The frame of a driverless 1 t carrier has pairs of uprights that must be tied together across the vehicle.

- Span the 656 mm between the inner faces of two uprights. They are steel hollow section, 80 × 60 × 4 mm, and the faces to be joined are 60 mm wide.
- At four of the six places two 15 mm steel plates, each carrying a caster, are joined to the underside. The worst load there is 5 kN upward, 35 mm in from one end.
- Both ends are closed off by the uprights; at the two upper places a rail on top of the uprights covers most of each end.
- It works indoors, with occasional splashes.
- 600 are needed a year.

Strength hardly matters here: 5 kN × 35 mm is 175 N m, which stresses an 80 × 60 × 4 tube standing 80 mm high to about 8 MPa. The joint decides the section. A tube 60 mm deep is as wide as the upright's face, so it can be welded all round, and its 4 mm wall equals the upright's. Using the uprights' own section also means the saw works from one stock bar.

The tube is S235, cut square to 656 mm, with no other end preparation. Once both ends are welded to the uprights the air inside is trapped, and it would blow through the last stretch of the bead. A 6 mm vent in the middle of one 80 mm face lets it out.

The model, in build123d:

```python
"""Cross tube, drawn along z about its middle. In the vehicle it lies across, and its 80 mm side, here along x, stands upright."""

from build123d import *

HEAVY = 15
POST_X = 368
TUBE_W, TUBE_H, TUBE_WALL, VENT = 80, 60, 4, 6
DOWN = (Align.CENTER, Align.CENTER, Align.MAX)


def holes(plane, places, d, depth=None):
    """Cuts holes of diameter d into the piece in hand, from plane against its normal; without a depth, through a sheet or plate."""
    with Locations(plane), Locations(*places):
        Cylinder(d / 2, depth or 2 * HEAVY, align=DOWN, mode=Mode.SUBTRACT)


def face(origin, normal):
    """An upright face that looks along normal: its x runs to the right as seen from outside, its y up."""
    return Plane(origin, x_dir=Vector(0, 0, 1).cross(Vector(normal)), z_dir=normal)


width = TUBE_W
height = TUBE_H
length = 2 * POST_X - TUBE_W
wall = TUBE_WALL
vent = True

with BuildPart() as part:
    with BuildSketch():
        RectangleRounded(width, height, 2 * wall)
        RectangleRounded(width - 2 * wall, height - 2 * wall, wall, mode=Mode.SUBTRACT)
    extrude(amount=length / 2, both=True)
    if vent:
        holes(face((0, height / 2, 0), (0, 1, 0)), [(0, 0)], VENT, wall + 1)

result = part.part
```
